- Joins a walker's level side tube to its upright front leg. The joint is set once at assembly, then must hold; it has to open again for repair.
- Datum: the point where the two axes cross at right angles.
- Leg: ends here in an aluminium collar 52 mm in diameter, to which this part is fixed for good.
- Side tube: steel, 40 mm outside with a 3 mm wall; its end butts against the collar, 26 mm from the datum.
- A 4 mm aluminium gusset comes up from the leg and meets the underside as far as 105 mm out.
- Loads: about 350 N upward at the leg, and up to 80 N m twisting the leg about the side tube.
- Clothing and hands pass close by. 40 a year.

The twist of 80 N m is the hard part, and it has to be held on a round tube that can still be released. So this is a split clamp, milled from 6061, which welds to the collar and gusset.

The barrel is 50 mm across, bored 40.3 mm, and grips the tube over 95 mm, from the collar to 121 mm out. Its inner end is coped to the 52 mm collar for a close weld. A 2 mm slit along the whole top lets the barrel close on the tube.

One M8 screw crosses a lug on top, 98 mm out and away from the weld to the collar, where the barrel closes most easily. At 16 kN, friction of 0.15 on just two contact lines gives 2 × 0.15 × 16 kN × 20 mm = 96 N m. That is a thin margin over a coated tube, so I'd test it.

The screw head sits in a 9 mm recess, out of reach of clothing. The mouth has a 1 mm lead-in.

The part in CadQuery (millimetres):

```python
"""Tube socket."""

import math
import cadquery as cq

CLEAR = {3: 3.4, 4: 4.5, 5: 5.5, 6: 6.6, 8: 9, 10: 11, 12: 13}
COLLAR_D = 52
LUG_R = 12
SLEEVE_D, TEE_X, TEE_LUG, TEE_LUG_W, TEE_RECESS = 50, (14, 121), (98, 34), 44, 9
TUBE_BORE = 40.3
SLIT = 2
WEB_R = 9


def sink(point, way, mouth, d):
    """A 90 degree countersink or lead-in at the mouth of a hole."""
    return cq.Workplane(
        obj=cq.Solid.makeCone(mouth / 2, d / 2, (mouth - d) / 2, cq.Vector(*point), cq.Vector(*way))
    )


def make_tube_socket():
    """A split clamp for the level side tube, coped to the leg's collar and slit through the lug on top."""
    x, z = TEE_LUG
    length = TEE_X[1] - TEE_X[0]
    sleeve_r, half_w, top = SLEEVE_D / 2, TEE_LUG_W / 2, z + LUG_R

    # Webs between the sleeve and the sides of the lug
    web_y = half_w + WEB_R
    web_z = math.sqrt((sleeve_r + WEB_R) ** 2 - web_y**2)
    angle = math.atan2(web_z, web_y)
    foot_y, foot_z = sleeve_r * math.cos(angle), sleeve_r * math.sin(angle)
    mid_y = web_y - WEB_R * math.cos(angle / 2)
    mid_z = web_z - WEB_R * math.sin(angle / 2)

    lug = (
        cq.Workplane("YZ", origin=(x - LUG_R, 0, 0))
        .moveTo(foot_y, foot_z)
        .threePointArc((mid_y, mid_z), (half_w, web_z))
        .lineTo(half_w, top)
        .lineTo(-half_w, top)
        .lineTo(-half_w, web_z)
        .threePointArc((-mid_y, mid_z), (-foot_y, foot_z))
        .threePointArc((0, -sleeve_r), (foot_y, foot_z))
        .close()
        .extrude(2 * LUG_R)
    )
    rounded = (
        cq.Workplane("XZ")
        .moveTo(x - LUG_R, -SLEEVE_D)
        .lineTo(x + LUG_R, -SLEEVE_D)
        .lineTo(x + LUG_R, z)
        .threePointArc((x, top), (x - LUG_R, z))
        .close()
        .extrude(SLEEVE_D, both=True)
    )

    tube = cq.Plane(origin=(TEE_X[0], 0, 0), xDir=(0, 0, 1), normal=(1, 0, 0))
    sleeve = cq.Workplane(tube).circle(SLEEVE_D / 2).extrude(length)
    bore = cq.Workplane(tube).circle(TUBE_BORE / 2).extrude(length)
    collar = cq.Workplane("XY", origin=(0, 0, -SLEEVE_D)).circle(COLLAR_D / 2).extrude(2 * SLEEVE_D)
    slit = cq.Workplane("XY", origin=(TEE_X[0], 0, 0)).box(length, SLIT, top, centered=(False, True, False))

    clearance = cq.Workplane("XZ", origin=(x, 0, z)).circle(CLEAR[8] / 2).extrude(half_w)
    recess = cq.Workplane("XZ", origin=(x, -half_w, z)).circle(14 / 2).extrude(-TEE_RECESS)
    thread = cq.Workplane("XZ", origin=(x, 0, z)).circle(8 / 2).extrude(-half_w)

    return (
        lug.intersect(rounded)
        .union(sleeve)
        .cut(bore)
        .cut(sink((TEE_X[1], 0, 0), (-1, 0, 0), TUBE_BORE + 2, TUBE_BORE))
        .cut(collar)
        .cut(slit)
        .cut(clearance)
        .cut(recess)
        .cut(thread)
    )


result = make_tube_socket()
```
